This part turns with a shaft and interrupts the beams of two fixed optical switches, one at each end of the swing; once its leading edge has darkened a beam, it must keep it dark for at least 21° more. It bolts to the rear face of a 30 mm hub with two M3 screws on a 22 mm circle, whose line points to the middle of the dark sector, and the shaft's 10 mm tail sticks 3 mm out of that face. Each switch is a fork, 6.4 mm wide along the swing, with a straight slot from 33 to 38 mm off the axis, open to the rear: its tips are 2 mm in front of the hub's face, its beam 4 mm and its floor 11 mm. It must never touch a switch; 200 are made a year.

The flag has to reach outward and then dip forward into the slots, so one fold does it. It is laser cut from 1.5 mm 5052, which takes a 1.5 mm inside bend.

The tab is 17 mm wide with its inner face 34.3 mm from the axis: 2 × atan(8.5 / 34.3) = 27.8° of darkness, against the 21° asked. The tab and the slot's walls are flat, but the tab moves on a curve. At this radius its middle clears the ends of the inner wall, 33.15 mm from the axis, by 1.1 mm and its corners clear the outer wall by 1.2 mm.

The tab reaches 8.5 mm in front of the hub's face. That is 4.5 mm past the beam and 2.5 mm short of the slot's floor. The arm tapers from the 30 mm eye to the tab's width.

CAD program (CadQuery, mm):

```python
"""Flag. The shaft's axis is z, which points to the front; z = 0 is the flag's rear face, and the hub's face is z = 1.5."""

import math
import cadquery as cq

CLEARANCE = {3: 3.4, 4: 4.5, 5: 5.5}
TRIM_R = 45
SWITCH_HOLES = 19
FLAG_R = TRIM_R - SWITCH_HOLES / 2
FLAG_T, FLAG_W, FLAG_TAB, FLAG_BEND_R, FLAG_BORE, FLAG_TAPER = 1.5, 17, 10, 1.5, 10.3, (8, 26)
FLAG_FACE = FLAG_R - 1.2  # the tab's inner face: its middle and its corners clear the fork alike
FLAG_HUB_D = 30
FLAG_CIRCLE = 22


def polar(radius, angle):
    return radius * math.cos(math.radians(angle)), radius * math.sin(math.radians(angle))


def ring(circle, count, start=0):
    return [polar(circle / 2, start + 360 * k / count) for k in range(count)]


FLAG_HOLES = ring(FLAG_CIRCLE, 2, 90)


def flag_plate(reach):
    """The flag's eye, with its arm laid flat along +y as far as reach."""
    flank = [(FLAG_HUB_D / 2, 0), (FLAG_HUB_D / 2, FLAG_TAPER[0]), (FLAG_W / 2, FLAG_TAPER[1]), (FLAG_W / 2, reach)]
    arm = cq.Workplane("XY").polyline(flank + [(-x, y) for x, y in reversed(flank)]).close().extrude(FLAG_T)
    return (
        cq.Workplane("XY")
        .circle(FLAG_HUB_D / 2)
        .extrude(FLAG_T)
        .union(arm)
        .moveTo(0, 0)
        .circle(FLAG_BORE / 2)
        .pushPoints(FLAG_HOLES)
        .circle(CLEARANCE[3] / 2)
        .cutThruAll()
    )


outer = FLAG_FACE + FLAG_T
tab = (
    cq.Workplane("XY")
    .box(FLAG_W, FLAG_T, FLAG_TAB, centered=(True, True, False))
    .translate((0, FLAG_FACE + FLAG_T / 2, 0))
)
flag = (
    flag_plate(outer)
    .union(tab)
    .edges(cq.selectors.NearestToPointSelector((0, FLAG_FACE, FLAG_T)))
    .fillet(FLAG_BEND_R)
    .edges(cq.selectors.NearestToPointSelector((0, outer, 0)))
    .fillet(FLAG_BEND_R + FLAG_T)
)

result = flag
```
